- Joins a welding robot's elbow axis to its forearm's roll axis. 400 a year.
- Datum: elbow axis along y; x toward the forearm. The roll axis runs along x at z = 195.
- Elbow reducer at y = -78: 114 mm spigot, sixteen M6 threads on 128 mm. Its motor at y = 0: 60 mm spigot, four M5 screws on 138 mm. A hood 143 mm square seals round the motor on the same face, with three M4 screws.
- Roll bearing: 165 mm outside, x = 178 to 200, ten M5 screws on 148 mm. A rear cover closes the gear room at x = 112, a seal ring the front at x = 243.
- Roll drive: a 40 mm nose, axis at x = 145.5, passing the roll axis 30 mm away on its +y side. It comes from below, leaning 30 degrees toward +y; its seat is 100 mm from the roll axis.
- A 12 kg wire feeder stands on four M6 screws at z = 82. Its bracket's stay takes an M6 screw in the reducer's face, at x = -82, z = -42.
- Motor cables pass between the two axes: a 25 mm bundle along y, in front of the neck at x = 222, z = 72, held by a clip.
- Torque: 970 N m at the elbow when braking, 140 about the roll axis.

Two crossed axes, a gear room and a slanted drive have to keep their places to each other, so I make them one casting: A356 in sand, with cores, milled from five sides.

The roll bearing sits in a round collar of 93 mm radius. It enters from the rear against a shoulder at x = 200, and the metal in front of that shoulder holds its screws.

The reducer's screws come from the motor side. Their heads sink 30 mm, which leaves 48 mm of grip and keeps them under the motor's flange.

The neck between the axes is hollow, with a cheek of about 11 mm on each side and an open pocket between them, which saves weight. The motor cables cross in front of it, on a clip seat milled at x = 207. A sloping gusset at the pocket's back ties the cheek on the motor's side to the elbow hub.

The drive's boss is milled square to the slanted axis, so the 40 mm nose seats flat. The feeder's pad is cast on top of the hub, and a lug low at the hub's rear takes a stay.

The part in FreeCAD (millimetres):

```python
"""Elbow."""

import math
import FreeCAD as App
import Part
from FreeCAD import Vector

ELBOW_OFFSET = 195
ARM_FACE = 97  # from the middle plane to the lower arm's hub faces
DRAFT = 1.5
STOCK = 3  # left on castings for machining
PILOT = 0.04  # play of a spigot, off the shaft
LEAD_IN = 0.5
PITCH = {3: 0.5, 4: 0.7, 5: 0.8, 6: 1, 8: 1.25, 10: 1.5, 12: 1.75, 16: 2}
X, Y, Z, ORIGIN = Vector(1, 0, 0), Vector(0, 1, 0), Vector(0, 0, 1), Vector(0, 0, 0)


def plane(origin, x_dir, z_dir):
    return App.Placement(origin, App.Rotation(x_dir, z_dir.cross(x_dir), z_dir, "ZXY"))


def polar(r, degrees):
    return r * math.cos(math.radians(degrees)), r * math.sin(math.radians(degrees))


def bolt_circle(d, count, first=0):
    return [polar(d / 2, first + 360 * k / count) for k in range(count)]


def grid(xs, ys):
    return [(x, y) for x in xs for y in ys]


def oblong(x0, x1, y0, y1, r=0):
    return [(x0, y0, r), (x1, y0, r), (x1, y1, r), (x0, y1, r)]


def outline(corners, z=0, inset=0):
    """A closed wire at height z through corners (x, y) or (x, y, radius). Counterclockwise corners can be moved in by an inset."""
    points = [Vector(c[0], c[1], z) for c in corners]
    bends = []
    for k, corner in enumerate(corners):
        back = (points[k - 1] - points[k]).normalize()
        ahead = (points[(k + 1) % len(points)] - points[k]).normalize()
        n0, n1 = Z.cross(back * -1), Z.cross(ahead)
        point = points[k] + (n0 + n1) * (inset / (1 + n0.dot(n1)))
        radius = corner[2] if len(corner) > 2 else 0
        if radius:
            radius -= math.copysign(inset, ahead.cross(back).z)
            half = back.getAngle(ahead) / 2
            reach = radius / math.tan(half)
            middle = point + (back + ahead).normalize() * (radius / math.sin(half) - radius)
            bends.append((point + back * reach, middle, point + ahead * reach))
        else:
            bends.append((point, None, point))
    edges = []
    for k, (start, middle, end) in enumerate(bends):
        if middle is not None:
            edges.append(Part.Arc(start, middle, end).toShape())
        following = bends[(k + 1) % len(bends)][0]
        if end.distanceToPoint(following) > 1e-6:
            edges.append(Part.LineSegment(end, following).toShape())
    return Part.Wire(edges)


def prism(corners, low, high):
    return Part.Face(outline(corners, low)).extrude(Z * (high - low))


def revolved(profile):
    """A body of revolution about z, through corners (radius, z) or (radius, z, fillet)."""
    return Part.Face(outline(profile)).rotated(ORIGIN, X, 90).revolve(ORIGIN, Z, 360)


def drafted(corners, place, up, down=0, edge=0, angle=DRAFT):
    """A cast block that narrows both ways from the plane, its end edges rounded."""
    halves = []
    for length in filter(None, (up, -down)):
        inset = abs(length) * math.tan(math.radians(angle))
        half = Part.makeLoft([outline(corners), outline(corners, length, inset)], True, True)
        if edge:
            half = half.makeFillet(edge, [e for e in half.Edges if abs(e.CenterOfMass.z - length) < 0.01])
        halves.append(half)
    block = halves[0].fuse(halves[1]) if len(halves) > 1 else halves[0]
    return block.transformed(place.toMatrix())


def cast_round(profile, place, pull):
    """A body of revolution that lies in the parting; its ends narrow both ways along the pull."""
    r, low, high = max(c[0] for c in profile) + 1, min(c[1] for c in profile) + 0.5, max(c[1] for c in profile) - 0.5
    parting = plane(place.Base, place.Rotation.multVec(Z), pull)
    return revolved(profile).transformed(place.toMatrix()).common(drafted(oblong(low, high, -2 * r, 2 * r), parting, r, r))


def flat(corners, floor, top):
    """A milled face or pocket: what stands between floor and top inside the corners is cut away."""
    return prism(corners, floor, top)


def bore(d, floor, top, seat=False, at=(0, 0)):
    """A round face or bore. A seat is finished and has a lead-in."""
    r = d / 2
    mouth = [(r, top - LEAD_IN), (r + LEAD_IN, top)] if seat else [(r, top)]
    return revolved([(0, floor), (r, floor), *mouth, (0, top)]).translated(Vector(at[0], at[1], 0))


def holes(kind, d, points, top, depth):
    """Holes from top down to depth: "drill", "flat" (counterbore, spot face), "ream", "tap" or "fine" (1 mm pitch)."""
    pitch = {"tap": PITCH.get(d), "fine": 1}.get(kind, 0)
    r, floor = d / 2, top - depth
    bottom = [(0, floor)]
    if pitch:
        core, drilled = r - pitch / 2, floor - 3 * pitch
        bottom = [(core, floor), (core, drilled), (0, drilled - core * math.tan(math.radians(20)))]
    hole = revolved([(0, top), (r, top), (r, floor), *bottom])
    return Part.makeCompound([hole.translated(Vector(x, y, 0)) for x, y in points])


def machine(body, sides):
    """Cuts each side's faces, bores and holes from the body."""
    for place, cuts in sides:
        for cut in cuts:
            body = body.cut(cut.transformed(place.toMatrix()))
    return body


def zero_hole(point, outward, depth=6):
    """Each joint has one in both its links; the two pins of the mastering gauge enter them at one angle only"""
    return App.Placement(point, App.Rotation(Z, outward)), [holes("ream", 4, [(0, 0)], 1, depth + 1)]


def grease_port(point, outward, depth):
    """The thread of a taper plug, and the way on into a gear room"""
    return App.Placement(point, App.Rotation(Z, outward)), [holes("fine", 10, [(0, 0)], 1, 12), holes("drill", 6, [(0, 0)], -11, depth - 11)]


XY = App.Placement()
XZ = plane(ORIGIN, X, -Y)
ALONG_X = plane(ORIGIN, Y, X)
MOTOR_SPIGOT = 60
MOTOR_SCREWS = bolt_circle(138, 4, 45)
J3_FLANGE = (4, 19)  # from the driven link's face toward the motor
J3_SPIGOT_D = 114
J3_CASE_POINTS = bolt_circle(128, 16, 11.25)
HARNESS_D = 25
CLIP_SCREW = [(0, HARNESS_D / 2 + 8)]
J4_PLANE = plane(Vector(0, 0, ELBOW_OFFSET), Y, X)
J4_REAR = plane(Vector(0, 0, ELBOW_OFFSET), Y, -X)
COLLAR_R, COLLAR_REAR, COLLAR_FRONT = 93, 112, 243
J4_BEARING_X, J4_BEARING = 178, (80, 165, 22)
J4_SHOULDER = J4_BEARING_X + J4_BEARING[2]
J4_OUTER_SCREWS = bolt_circle(148, 10)
J4_COVER_SCREWS = bolt_circle(176, 6)
J4_RING_SCREWS = bolt_circle(133, 4)
J4_ROOM = 167
J4_MOUTH = 120
J3_SEAT = ARM_FACE - J3_FLANGE[1]
J3_FAR = plane(ORIGIN, X, Y)
ELBOW_NECK = [(0, -68, 20), (120, -40, 60), (205, 28, 16), (216, 170, 10), (116, 170, 10), (116, 76, 26), (0, 66, 10)]
POCKET_BACK, POCKET_ROOF, GUSSET = 96, 76, 20  # a gusset along the pocket's back ties the neck's far cheek to the hub
ELBOW_POCKET = [(POCKET_BACK, -80, 8), (250, -80, 8), (250, POCKET_ROOF, 8), (122, POCKET_ROOF, 12), (POCKET_BACK, 48, 12)]
ELBOW_GUSSET = [(POCKET_BACK - GUSSET, -2 * GUSSET), (POCKET_BACK + 2 * GUSSET, GUSSET), (POCKET_BACK - GUSSET, GUSSET)]
FEEDER_PAD = 82
BRACKET_SCREWS, STAY_SCREW = grid([24, 54], [-56, -22]), (-82, -42)
HOOD_SCREWS = [(84, -30), (84, 30), (STAY_SCREW[0], -STAY_SCREW[1])]
NECK_SIDE, NECK_SCREW, NECK_THREADS = 62, (90, 29), [(125, 52), (141, 66)]
ELBOW_CLIP = plane(Vector(207, -24, 72), Y, X)
J3_SCREW_SEAT, J3_WASHER = 30, (6.4, 11, 1.6)  # ISO 7092
J3_PORTS = [grease_port(Vector(x, -35, 0), X * x, abs(x) - 42) for x in (-74, 97)]  # inlet and outlet
J4_SLANT, J4_PINION_X, J4_HYPOID_OFFSET, J4_PAD = 30, 145.5, 30, 100
J4_DRIVE_OUT = Vector(0, *polar(1, J4_SLANT - 90))
J4_DRIVE = plane(Vector(J4_PINION_X, 0, ELBOW_OFFSET) + J4_DRIVE_OUT * J4_PAD, Vector(0, *polar(1, J4_SLANT)), J4_DRIVE_OUT)
J4_SHAFT_AT = (J4_HYPOID_OFFSET, 0)
J4_NOSE_D = 40
J4_CASE_SCREWS = grid([-39, 55], [-23, 23])
ELBOW_SIDES = [
    # reducer side
    (XZ, [
        flat(oblong(-115, 100, -100, 100, 25), J3_SEAT, J3_SEAT + STOCK + 1),  # reducer face
        bore(J3_SPIGOT_D, 41, J3_SEAT, seat=True),  # J3 reducer seat
        holes("tap", 6, [STAY_SCREW], J3_SEAT, 14),  # stay thread
    ]),
    # motor side
    (J3_FAR, [
        flat(oblong(-115, 96, -88, 100, 11), 0, 16),  # motor and hood face
        flat(oblong(-80, 84, -FEEDER_PAD - 22, -FEEDER_PAD, 10.5), -J3_SEAT - 1, 16),  # feeder pad
        bore(MOTOR_SPIGOT, -12, 0, seat=True),  # J3 motor spigot
        holes("flat", J3_WASHER[1] + 0.5, J3_CASE_POINTS, 0, J3_SCREW_SEAT),  # counterbores
        holes("drill", 7, J3_CASE_POINTS, -J3_SCREW_SEAT, J3_SEAT - J3_SCREW_SEAT),  # reducer screw holes
        holes("tap", 5, MOTOR_SCREWS, 0, 14),  # motor threads
        holes("tap", 4, HOOD_SCREWS, 0, 12),  # hood threads
    ]),
    # collar's rear
    (J4_REAR, [
        bore(2 * COLLAR_R + 10, -COLLAR_REAR, -COLLAR_REAR + 7),  # cover face
        bore(J4_ROOM, -J4_BEARING_X, -COLLAR_REAR, seat=True),  # gear room
        bore(J4_BEARING[1] + PILOT, -J4_SHOULDER, -J4_BEARING_X, seat=True),  # J4 bearing seat
        bore(134, -J4_SHOULDER - 2, -J4_SHOULDER),  # relief under the inner ring
        holes("tap", 4, J4_COVER_SCREWS, -COLLAR_REAR, 10),  # cover threads
    ]),
    # collar's front
    (J4_PLANE, [
        bore(170, COLLAR_FRONT, COLLAR_FRONT + 7),  # seal ring face
        bore(J4_MOUTH, COLLAR_FRONT - 7, COLLAR_FRONT, seat=True),  # seal ring seat
        holes("tap", 4, J4_RING_SCREWS, COLLAR_FRONT, 10),  # seal ring threads
        flat(oblong(ELBOW_CLIP.Base.y - 16, ELBOW_CLIP.Base.y + 16, -128, -92, 10), ELBOW_CLIP.Base.x, ELBOW_CLIP.Base.x + 5),  # clip seat
    ]),
    # J4 drive pad
    (J4_DRIVE, [
        flat(oblong(-49, 80, -44, 44, 11), 0, 16),  # drive face
        bore(J4_NOSE_D, -50, 0, seat=True, at=J4_SHAFT_AT),  # drive housing seat
        holes("tap", 5, J4_CASE_SCREWS, 0, 13),  # drive housing threads
    ]),
]
ELBOW_DEEP_HOLES = [
    (J4_REAR, [holes("tap", 5, J4_OUTER_SCREWS, -J4_SHOULDER, 15)]),  # bearing threads
    (XY, [holes("tap", 6, BRACKET_SCREWS, FEEDER_PAD, 11)]),  # bracket threads
    (ELBOW_CLIP, [holes("tap", 5, CLIP_SCREW, 0, 14)]),  # clip thread
    (XZ, [holes("tap", d, points, NECK_SIDE, 14) for d, points in ((8, [NECK_SCREW]), (6, NECK_THREADS))]),  # equipment threads
    *J3_PORTS,
    zero_hole(Vector(0, -66, -73.5), -Z),
    zero_hole(Vector(168, 0, ELBOW_OFFSET + 106), Z),
]
HOOD = 143
HOOD_CORNER = 42
HOOD_SEAT = oblong(-HOOD / 2 - 1, HOOD / 2 + 1, -HOOD / 2 - 1, HOOD / 2 + 1, HOOD_CORNER + 1)
HOOD_SPOUT = oblong(38, 79, 36, 63, 3)


def elbow_skin():
    collar = [(0, COLLAR_REAR - 5.5), (COLLAR_R, COLLAR_REAR - 5.5), (COLLAR_R, 200, 70), (72, COLLAR_FRONT + 6), (0, COLLAR_FRONT + 6)]
    heel, toe = (J4_DRIVE.multVec(Vector(u, 0, STOCK)) for u in (-66, 67))
    drive_boss = prism([(heel.y, heel.z), (toe.y, toe.z, 5), (76, 240), (heel.y, 240)], 100, 200).transformed(ALONG_X.toMatrix())
    skin = cast_round(collar, J4_PLANE, Y)
    for body in (
        drafted(ELBOW_NECK, XZ, NECK_SIDE, 14, edge=6),
        revolved([(0, -STOCK), (75, -STOCK), (75.2, 0), (73, J3_SEAT + STOCK), (0, J3_SEAT + STOCK)]).transformed(XZ.toMatrix()),
        drafted(HOOD_SEAT, J3_FAR, STOCK, 8),
        drafted(HOOD_SPOUT, J3_FAR, STOCK, 8),
        drafted(oblong(-57, 72, 10, FEEDER_PAD + 5, 4), XZ, J3_SEAT + STOCK, STOCK),
        drafted(oblong(-95, -40, -54, -30, 10), XZ, J3_SEAT + STOCK, STOCK),  # lug for the bracket's stay and the hood
        drafted(oblong(133, 179, 270, ELBOW_OFFSET + 106, 6), XZ, 24, 24, edge=3),  # equipment pad
        drive_boss.common(drafted(oblong(111, 182, 40, 300), XZ, 20, 130, angle=1.2)),
    ):
        skin = skin.fuse(body)
    return skin.removeSplitter()


def elbow_room():
    room = cast_round([(0, 79), (80, 79), (80, J4_SHOULDER - STOCK, 3), (57, J4_SHOULDER - STOCK), (57, 285), (0, 285)], J4_PLANE, Y)
    hub = revolved([(0, -50), (25, -50), (27, 11), (45, 11, 5), (45, 44), (54, 44, 3), (54, J3_SEAT + STOCK), (52, 120), (0, 120)])
    room = room.fuse(hub.transformed(XZ.toMatrix()))
    room = room.fuse(drafted(ELBOW_POCKET, XZ, 51, 3, edge=2.5))  # between the neck's cheeks
    return room.removeSplitter().cut(prism(ELBOW_GUSSET, -90, 90))


elbow = elbow_skin().cut(elbow_room())
elbow = machine(elbow, ELBOW_SIDES + ELBOW_DEEP_HOLES)

result = elbow.removeSplitter()
Part.show(result)
```
